Six arms of a small multirotor are clamped between two plates, and this is the lower one, the belly of the aircraft. Measured from its centre, +y forward and mirrored about x = 0, the M3 arm fasteners are at (37.3, 78.6), (43.5, 69.5), (28.8, 66.2), (66.2, 0.7), (64.6, -10.2), (51.6, -2.7), (31.8, -57.1), (22.3, -62.7) and (20.0, -47.8) mm. With the arms clamped, a key must still reach M3 button screws, heads 5.7 mm across, that go into the upper plate at (19, 77), (30, 0), (14.6, -70.5), (26.3, 56), (26.3, 37.5) and the corners of centred 30.5 and 45 mm squares. Each rotor pulls up with 5 N, at most 84.5 mm outside its arm's outer two fasteners. Straps 20 mm wide and cable ties are threaded through it. It flies outdoors in dry weather and must be light and cheap; 2,000 are needed yearly.

Two sizes of round hole do most of the work. The arm fasteners get 3.2 mm, so their nuts or heads bear on the plate. The screws that belong to the upper plate get 6 mm, which lets a 5.7 mm head and its key pass straight through.

The sheet is 1.5 mm FR4, drilled and routed. A thin sheet is enough because the clamped arms hold it apart from the upper plate, and the two bend together at the roots. The outline runs out in lobes to the arm fasteners and draws in between them, to 67 mm at the front waist.

Five pairs of 3 x 20.5 mm slots take 20 mm straps, and three pairs of 12.5 mm slots take cable ties. Windows along the centre line remove mass where no fastener sits. The windows and strap slots have 1.2 mm corners, so a 2 mm bit can cut them. The upper plate also has two tab slots at the nose, for a camera plate that stands on it. They are only 1.7 mm wide, too narrow for that bit, and nothing would enter them here, so this plate goes without them.

The model, in build123d:

```python
"""Outer plate."""

from math import cos, radians, sin
from build123d import *

PLATE_T = 1.5
SCREW_HOLE_D = 3.2  # M3; friction in the clamped stack keeps an arm from rocking
ACCESS_D = 6  # passes a button head and its key
CORNER_R = 1.2  # just over the radius of a 2 mm router bit
SLOT_W, STRAP_L, TIE_L = 3, 20.5, 12.5  # slots for a 20 mm strap and for cable ties
MOTOR_CIRCLE_R = 150
MOTOR_STEP = 55.6  # 140 mm between neighbours, for 127 mm propellers
SHORT_REACH, LONG_REACH = 70, 84.5  # motor axis to the root's bolt pair
STATIONS = {"rear": (0.5, -59.5, LONG_REACH), "side": (1.5, -8.5, LONG_REACH), "front": (2.5, 34, SHORT_REACH)}  # steps from the tail, arm's heading, reach
BOLT_PITCH, BOLT_APEX = 11, 14
NOSE = [(0, 95, 85), (20.5, 90.5, 2), (22.5, 86, 2)]
BODY_EDGE = [*NOSE, (29.5, 83, 3), (38, 89, 3), (51.5, 69, 2), (33.5, 50, 34), (33.5, 20.5, 17), (73, 5.5, 3), (69.5, -17, 2),
             (36.5, -22.5, 6), (32, -41, 44), (39.5, -60, 2), (21, -71, 12), (15, -95.5, 2)]
FC_SQUARES = (30.5, 45)  # flight controller patterns, M3
POSTS = [(19, 77), (30, 0), (14.6, -70.5)]
SPARE_HOLES = [(26.3, 56), (26.3, 37.5)]
FRONT_WINDOW = [(0, 65.3), (11, 58.5), (11, 53), (0, 42)]
REAR_WINDOW = [(0, -42), (11, -52.5), (11, -59), (0, -65)]
LONG_WINDOW = [(0, 17.5), (5.3, 13), (5.3, -11), (0, -14.5)]  # about its own middle
LONG_WINDOW_YS = (20, -19.5)
OUTER_SLOTS = [(19.5, 41, STRAP_L), (12, 32.5, STRAP_L), (28.3, 13, TIE_L), (19.5, 0, STRAP_L), (28.3, -13, TIE_L), (11.5, -33.5, STRAP_L), (19.5, -35.5, TIE_L)]
TAIL_SLOT = (6, -79, STRAP_L)


def both_sides(points):
    """Each point and its mirror image about x = 0."""
    return [(side * x, y) for x, y, *_ in points for side in (1, -1)]


def closed(half):
    """A half outline, followed by its mirror image."""
    return [*half, *((-x, *rest) for x, *rest in reversed(half) if x)]


def square(size):
    return both_sides([(size / 2, size / 2), (size / 2, -size / 2)])


def arm_place(station, side):
    """The motor axis and heading of an arm; side is 1 on +x, -1 on -x."""
    steps, heading, _ = STATIONS[station]
    angle = radians(steps * MOTOR_STEP)
    return Location((side * MOTOR_CIRCLE_R * sin(angle), -MOTOR_CIRCLE_R * cos(angle), 0), (0, 0, heading if side > 0 else 180 - heading))


def root_holes(reach):
    """The bolt pair and the apex hole of an arm."""
    return [(-reach, BOLT_PITCH / 2), (-reach, -BOLT_PITCH / 2), (-reach - BOLT_APEX, 0)]


def root_points(station, side):
    """The same three holes in the centre plates."""
    return [tuple((arm_place(station, side) * Pos(*hole)).position)[:2] for hole in root_holes(STATIONS[station][2])]


ROOT_POINTS = [point for station in STATIONS for side in (1, -1) for point in root_points(station, side)]
POST_POINTS = both_sides(POSTS)
BOARD_POINTS = [point for size in FC_SQUARES for point in square(size)]


def rounded(corners):
    """A face through corners (x, y, radius); with no radius given, a corner has the router's."""
    with BuildSketch(mode=Mode.PRIVATE) as face:
        with BuildLine():
            FilletPolyline([c[:2] for c in corners], radius=[c[2] if len(c) > 2 else CORNER_R for c in corners], close=True)
        make_face()
    return face.sketch if face.face().normal_at().Z > 0 else Sketch([-face.face()])


def slots(pairs):
    """Mirrored pairs of strap and tie slots (x, y, length)."""
    with BuildSketch(mode=Mode.PRIVATE) as cuts:
        for x, y, length in pairs:
            with Locations(both_sides([(x, y)])):
                RectangleRounded(SLOT_W, length, CORNER_R)
    return cuts.sketch


def centre_blank():
    """What both centre plates share: outline, end windows and root holes."""
    with BuildSketch(mode=Mode.PRIVATE) as blank:
        add(rounded(closed(BODY_EDGE)))
        for window in (FRONT_WINDOW, REAR_WINDOW):
            add(rounded(closed(window)), mode=Mode.SUBTRACT)
        with Locations(ROOT_POINTS):
            Circle(SCREW_HOLE_D / 2, mode=Mode.SUBTRACT)
    return blank.sketch


with BuildPart() as piece:
    extrude(centre_blank(), amount=PLATE_T)
    with BuildSketch():
        add(slots([*OUTER_SLOTS, TAIL_SLOT]))
        with Locations([(0, y) for y in LONG_WINDOW_YS]):
            add(rounded(closed(LONG_WINDOW)))
    extrude(amount=PLATE_T, mode=Mode.SUBTRACT)
    with Locations(POST_POINTS + BOARD_POINTS + both_sides(SPARE_HOLES)):
        Hole(ACCESS_D / 2)

result = piece.part
```
